A fibre board roofs the fire and makes the smoke travel forward before it can reach the flue. Air tubes carry most of it. Its rear edge needs a support on the firebox's back wall, which is 3 mm steel plate.

Measure from the wall's inner face and the firebox floor. The board's underside rises 7 degrees towards the front, and its line meets the wall at a height of 306 mm. The board is 524 wide there, and its lower rear edge stops 7 mm from the wall. The side walls are 265 either side of the centreline. The wall's lining slab ends at 263.

A soft fibre blanket lies on the board and is cut to reach the back and side walls. Board, blanket and weight come to 3.6 kg. Assume all of it can rest here while the tubes are out. Flame and hot gas reach the support. Smoke should not slip up behind the board. 1,000 a year.

The support is an angle folded from 2 mm S235 and welded to the back wall. One 25 mm leg lies on the wall. The other runs forward for 25 mm and rises 7 degrees, so the board beds flat on it. The board overlaps it by about 18 mm, which also covers most of the gap behind its rear edge. About 28 mm of the gap stays open below at each end, and there only the blanket covers it.

Load hardly matters: 35 N at the tip of the leg gives 35 x 25 / (474 x 2² / 6) = 3 MPa in the bend.

The angle is 474 mm long and ends 28 mm short of each side wall, which leaves the torch room there. The lower leg ends 18 mm above the lining slab.

Mild steel welds readily to the firebox but scales if it glows. Its life in the flame is still to be tested.

The part in FreeCAD (millimetres):

```python
"""Baffle ledge, drawn where it stands in the fireplace.

x = 0 is the centreline and y runs rearward. The back wall's inner face is at y = 486, the firebox floor at z = 207.
"""

import math
import FreeCAD as App
import Part
from FreeCAD import Vector


def sin(degrees):
    return math.sin(math.radians(degrees))


def cos(degrees):
    return math.cos(math.radians(degrees))


def tan(degrees):
    return math.tan(math.radians(degrees))


def nearest_edge(shape, point):
    return min(shape.Edges, key=lambda edge: edge.CenterOfMass.distanceToPoint(point))


RIM = 25
BOX_Y1 = 486
LIGHT = 2
TUBE_D = 22
TUBE_Y = 120
TUBE_Z = 547
SLOPE = 7
BAFFLE_W = (614, 524)
LEDGE_Z = TUBE_Z + TUBE_D / 2 / cos(SLOPE) - (BOX_Y1 - TUBE_Y) * tan(SLOPE)
LEDGE_NOSE = BOX_Y1 - RIM * cos(SLOPE), LEDGE_Z + RIM * sin(SLOPE)

# Section of a bent sheet: one face runs through the corners, and the metal lies to its left.
near = [(BOX_Y1, LEDGE_Z - RIM), (BOX_Y1, LEDGE_Z), LEDGE_NOSE]
far = [
    (BOX_Y1 - LIGHT, LEDGE_Z - RIM),
    (BOX_Y1 - LIGHT, LEDGE_Z - LIGHT * cos(SLOPE) / (1 + sin(SLOPE))),
    (LEDGE_NOSE[0] - LIGHT * sin(SLOPE), LEDGE_NOSE[1] - LIGHT * cos(SLOPE)),
]

half_width = BAFFLE_W[1] / 2 - RIM
section = Part.makePolygon([Vector(-half_width, y, z) for y, z in near + far[::-1] + near[:1]])
ledge = Part.Face(section).extrude(Vector(2 * half_width, 0, 0))
ledge = ledge.makeFillet(2 * LIGHT, [nearest_edge(ledge, Vector(0, *near[1]))])
ledge = ledge.makeFillet(LIGHT, [nearest_edge(ledge, Vector(0, *far[1]))])

result = ledge
Part.show(result)
```
